- First gear of a hand-cranked drive. It turns at 65 rpm and drives a pinion 9.33 times as fast.
- Pinion: 12 teeth, module 1, 20° pressure angle, profile shift +0.3, axis 62 mm away.
- Shaft seat: 11.98 mm in diameter and 28 mm long, between a shoulder and a clip. The clip's end is the datum; the pinion's teeth run from 9 to 27 mm.
- The shaft has a key 4 mm wide and 22 mm long, whose top is 7.5 mm from the axis.
- Torque: 27 N m at starting, about 4 N m in steady work.
- It dips in oil. It must enter its case through a window of 125 × 56 mm.
- 1,500 a year.

The ratio asks for 12 × 9.33 = 112 teeth. The pinion's +0.3 shift keeps its few teeth from being undercut, so this gear takes −0.3, and the centres stay at 62 mm. It is 113.4 mm across and passes the window.

At 27 N m the teeth carry 27 / 0.056 = 482 N. With a rim 16 mm wide the root sees less than 87 MPa, which ductile iron bears well. The rim lies from 10 to 26 mm, so the pinion overlaps it by 1 mm on each side.

Sand casting gives the wheel its shape with little waste: a 5 mm web joins the rim to a 26 mm hub. The hub fills the whole 28 mm seat. The key bears with 27 / 0.00675 = 4,000 N on 18 × 1.5 mm, or 148 MPa.

The bore is finished first, and the teeth are hobbed true to it. Each tooth is 0.08 mm thin for backlash. The keyway is broached right through.

The part in FreeCAD (millimetres):

```python
"""Large gear. The shaft's axis is z; the datum, the clip's end, lies at z = 10 and the shoulder at z = 38."""

import FreeCAD as App
import Part
from FreeCAD import Vector
from math import acos, cos, pi, radians, sin, tan

MODULE = 1
GEAR_TEETH = 112
SHIFT = 0.3
BACKLASH = 0.08
GEAR_RIM, GEAR_HUB, GEAR_WEB = (20, 36), (10, 38), 5  # rim and hub: their ends in z; web: its thickness
GEAR_SEAT = 12
KEY = (22, 4)
KEY_TOP = 7.8
STOCK = 2


def spline(points):
    curve = Part.BSplineCurve()
    curve.interpolate(points)
    return curve.toShape()


def teeth(count, module, shift):
    """The outline of an involute gear, with a tooth on +x."""
    r = count * module / 2
    angle = radians(20)
    base, root, tip = r * cos(angle), r + (shift - 1.25) * module, r + (shift + 1) * module
    half = (pi / 2 + 2 * shift * tan(angle)) / count - BACKLASH / 2 / r + tan(angle) - angle
    radii = [root + (tip - root) * k / 5 for k in range(6)]
    flank = [(s, half - tan(a := acos(min(base / s, 1))) + a) for s in radii]

    def at(s, a, k):
        a += 2 * pi * k / count
        return Vector(s * cos(a), s * sin(a), 0)

    outline = []
    for k in range(count):
        rising = [at(s, -a, k) for s, a in flank]
        falling = [at(s, a, k) for s, a in flank[::-1]]
        outline += [
            spline(rising),
            Part.Arc(rising[-1], at(tip, 0, k), falling[0]).toShape(),
            spline(falling),
            Part.Arc(falling[-1], at(root, pi / count, k), at(root, -flank[0][1], k + 1)).toShape(),
        ]
    return Part.Wire(outline)


def turned(points):
    """The solid of revolution about z with this outline, given as (radius, z)."""
    outline = [Vector(x, 0, z) for x, z in points + points[:1]]
    return Part.Face(Part.makePolygon(outline)).revolve(Vector(0, 0, 0), Vector(0, 0, 1), 360)


def wheel_casting(tip, rim, hub, hub_r, web):
    """Rim, web and hub of a gear wheel as cast, with stock."""
    (a, b), (c, d), (e, f), r = (rim[0] - STOCK, rim[1] + STOCK), hub, web, tip - 9
    points = [(0, c - STOCK), (hub_r, c - STOCK), (hub_r + 0.7, e), (r - 1.5, e), (r, a), (tip + STOCK, a),
              (tip + STOCK + 0.3, (e + f) / 2), (tip + STOCK, b), (r, b), (r - 1.5, f), (hub_r + 1, f),
              (hub_r, d + STOCK), (0, d + STOCK)]
    casting = turned(points)
    web_corners = [
        edge for edge in casting.Edges
        if isinstance(edge.Curve, Part.Circle)
        and edge.Curve.Radius < r
        and e - 1 < edge.Curve.Center.z < f + 1
    ]
    return casting.makeFillet(3, web_corners)


def wheel_blank(tip, rim, hub, bore):
    """What the lathe leaves of it."""
    (a, b), (c, d), r = rim, hub, bore / 2
    return turned([(r, c), (22, c), (22, a), (tip, a), (tip, b), (22, b), (22, d), (r + 0.5, d), (r, d - 0.5)])


GEAR_TIP = MODULE * (GEAR_TEETH / 2 + 1 - SHIFT)  # tip radius

web = [(sum(GEAR_RIM) + side * GEAR_WEB) / 2 for side in (-1, 1)]
keyway = Part.makeBox(KEY_TOP, KEY[1], GEAR_HUB[1], Vector(0, -KEY[1] / 2, 0))

casting = wheel_casting(GEAR_TIP, GEAR_RIM, GEAR_HUB, 13, web)
blank = wheel_blank(GEAR_TIP + 1, GEAR_RIM, GEAR_HUB, GEAR_SEAT)  # 1 mm over the tips, which the teeth bring to size
toothing = Part.Face(teeth(GEAR_TEETH, MODULE, -SHIFT)).extrude(Vector(0, 0, 50))

gear = casting.common(blank).common(toothing).cut(keyway)

result = gear
Part.show(result)
```
